A load wheel turns on a fixed stub axle that is held at one end only. Please design that axle for 144 a year.

All positions run outward from the outer face of the plate that holds it, in mm. The plate has a recess 186 in diameter and 10 deep, with sixteen M16 threads on a 160 circle, the first at 11.25°. Within 100 diameter the recess's floor lies 1 deeper.

On the axle sit:
- a shaft seal for 130 diameter, at 60 to 75
- two taper roller bearings, 110 bore, 38 wide, at 85 to 123 and 303 to 341
- a self-locking nut M105 × 2, 18 thick, right behind the outer bearing

The hub's cover leaves room up to 364. The wheel presses upward with 131 kN at 223, at walking pace or slower. Grease surrounds the bearings. The seal and the inner bearing go on from the free end, and the lip must not be cut.

Bending decides this part. At the root the moment is about 27 kN m, so the axle ends in a wide flange, not in a pressed seat.

I turn it in one piece from heat-treated 42CrMo4. The highest stress is at the inner bearing's shoulder, where 110 mm of diameter carries 131 × 0.138 = 18.1 kN m, or 138 MPa. The thicker 130 mm root sees 123 MPa. So the shoulder's inner corner has a 2 mm fillet, which holds the peak to about 340 MPa, where bar this thick yields at about 500, and stays clear of the bearing's own rounded corner. With only the 0.4 mm radius of a tool's nose, the 138 MPa would peak at about 500 each time the wheel is loaded, and a fatigue crack could start there.

The flange is 30 mm thick and fits the recess with 0.12 mm of play. It bears on a ring from 100 to 186 mm. Sixteen M16 screws of class 12.9, at about 130 kN each, keep its face shut to roughly 16 × 130 × (0.186² + 0.1²) / (8 × 0.186) = 62 kN m, and the wheel puts 131 × 0.233 = 30.5 kN m on it. A 3 mm fillet eases the root; a larger one would touch the screw heads.

The 130 mm land carries the seal and stops the inner bearing. Its end tapers over 8 mm, so the lip slides on unhurt. The bearing seat has 0.02 mm of play for assembly. A relief groove ends the thread, and the tip stops 3 mm short of the cover.

The model, in CadQuery:

```python
"""Axle. z = 0 is the flange's face on the recess's floor, 10 below the plate's outer face; z points outward."""

import cadquery as cq

SNUG = 0.02
CHEEK_X, CHEEK_T = 138, 49
CHEEK_FACE = CHEEK_X + CHEEK_T
BEARING = (110, 170, 38)
BEARING_XS = (310, 490)
AXLE_FLANGE = (186, 30)
AXLE_SEAT = 10
AXLE_BOLTS = (16, 160, 11.25)
AXLE_LAND = 130
AXLE_PLAY = 0.12  # of its flange in the plate's recess, on the diameter; the plate is the "cheek" here
AXLE_THREAD, LOCK_NUT = (105, 2), (140, 18)  # KM21 thread
AXLE_CONE = (2.75, 8)
CLEAR = {3: 3.4, 4: 4.5, 5: 5.5, 6: 6.6, 8: 9, 10: 11, 12: 13.5, 16: 17.5, 20: 22}
LEAD_IN = 1

AXLE_FILLET, AXLE_RELIEF = 3, (4, AXLE_THREAD[0] - 3)
SHOULDER_FILLET = 2  # at the inner bearing, within the bearing's own rounded corner

flange_r = (AXLE_FLANGE[0] - AXLE_PLAY) / 2
flange_z = AXLE_FLANGE[1]
land_r = AXLE_LAND / 2
shoulder_z = BEARING_XS[0] - BEARING[2] - CHEEK_FACE + AXLE_SEAT
seat_r = (BEARING[0] - SNUG) / 2
relief_r = AXLE_RELIEF[1] / 2
thread_r = AXLE_THREAD[0] / 2
thread_z = shoulder_z + BEARING_XS[1] - BEARING_XS[0] + 2 * BEARING[2] - 1
end_z = thread_z + LOCK_NUT[1] + 3


def inner_corner(body, z):
    """The smallest circular edge at height z."""
    return body.edges("%CIRCLE").filter(lambda e: abs(e.Center().z - z) < 0.1).sort(lambda e: e.radius())[0]


axle = (
    cq.Workplane("XZ")
    .polyline([
        (0, 0),
        (flange_r - LEAD_IN, 0),
        (flange_r, LEAD_IN),
        (flange_r, flange_z - LEAD_IN),
        (flange_r - LEAD_IN, flange_z),
        (land_r, flange_z),
        (land_r, shoulder_z - AXLE_CONE[1]),
        (land_r - AXLE_CONE[0], shoulder_z),
        (seat_r, shoulder_z),
        (seat_r, thread_z - LEAD_IN),
        (seat_r - LEAD_IN, thread_z),
        (relief_r, thread_z),
        (relief_r, thread_z + AXLE_RELIEF[0]),
        (thread_r, thread_z + AXLE_RELIEF[0]),
        (thread_r, end_z - LEAD_IN),
        (thread_r - LEAD_IN, end_z),
        (0, end_z),
    ])
    .close()
    .revolve(360, (0, 0, 0), (0, 1, 0))
)
axle = inner_corner(axle, flange_z).fillet(AXLE_FILLET)
axle = inner_corner(axle, shoulder_z).fillet(SHOULDER_FILLET)

count, circle, first = AXLE_BOLTS
bolt_holes = (
    cq.Workplane("XY")
    .polarArray(circle / 2, first, 360, count)
    .circle(CLEAR[16] / 2)
    .extrude(flange_z)
)

result = axle.cut(bolt_holes)
```
